Design the window over the light display of a children's toy, of which 50,000 are made a year. It lies in a recess whose outline is a smooth closed curve, symmetrical about x = 0, through these points in mm from the middle of the lower edge: (0, 56.5), (14, 56.5), (27.5, 56.5), (38, 53), (44.5, 43.5), (46.5, 30.5), (45, 17), (38, 6.5), (26.5, 1), (13, 0), (0, 0); the recess is 8.2 mm deep, and its ground is a flat mask with 7 x 5 holes of 7.2 mm at 9.8 mm pitch, centred at a height of 29.8 mm, with the tip of a yellow lamp 0.6 mm below the surface in each. The window must let lit lamps show clearly, make unlit ones inconspicuous, take a 70 N push and a fall of 850 mm without splintering, and wipe clean.

The mask backs the window everywhere except at the dots, so a push has to be bridged over only 7.2 mm. A flat plate 1.5 mm thick is enough, and ribs or a domed front would only distort the dots.

I choose polycarbonate because it is clear and doesn't splinter in a fall as polystyrene or acrylic may. It is tinted: a lit lamp shines through once, while room light has to pass the tint twice to reveal an unlit one. A blue tint, to match the touch pad, would work against this, as it absorbs the lamps' yellow light far more than the blue part of room light, which still gets in and out. So the tint is a neutral grey: one that passes half the light leaves 50% of a lit lamp's, and 25% of the room light that reveals an unlit one. The window then adds no colour of its own, and the face shows that of the mask, only darker. How deep the tint may be has to be tried with the lamps.

The panel is injection moulded with both faces flat, so that the mould can be polished. Its outline lies 0.1 mm inside the given curve all round, which lets the panel drop in. The edges are straight, as they are only 1.5 mm high. There are no holes or lugs: the back offers lands at least 2.6 mm wide between and around the dots for bonding, and the front has nothing to catch dirt.

The part in CadQuery (millimetres):

```python
"""Face panel, of polycarbonate tinted neutral grey. The middle of the recess's lower edge is at x = 0, z = 163.5; z points up, and the front looks to -y."""

import math
import cadquery as cq

FACE = [(0, 220), (14, 220), (27.5, 220), (38, 216.5), (44.5, 207), (46.5, 194), (45, 180.5), (38, 170), (26.5, 164.5), (13, 163.5), (0, 163.5)]
PANEL_Y = -20.8
PANEL_T = 1.5
MASK_Y = PANEL_Y + PANEL_T


def outline(half, inset=0.0):
    """The points of a whole symmetric outline, moved inward by inset."""
    points = [cq.Vector(*p) for p in half + [(-x, z) for x, z in half[-2:0:-1]]]
    moved = []
    for before, p, after in zip(points[-1:] + points[:-1], points, points[1:] + points[:1]):
        u, v = p - before, after - p
        along = (u * v.Length**2 + v * u.Length**2).normalized()
        moved.append((p.x + inset * along.y, p.y - inset * along.x))
    return moved


def knots(points):
    steps = [math.dist(a, b) for a, b in zip(points, points[1:] + points[:1])]
    return [sum(steps[:k]) for k in range(len(steps) + 1)]


panel = (
    cq.Workplane("XZ", origin=(0, MASK_Y, 0))
    .spline(outline(FACE, 0.1), periodic=True, parameters=knots(outline(FACE)), makeWire=True)
    .extrude(PANEL_T)
)

result = panel
```
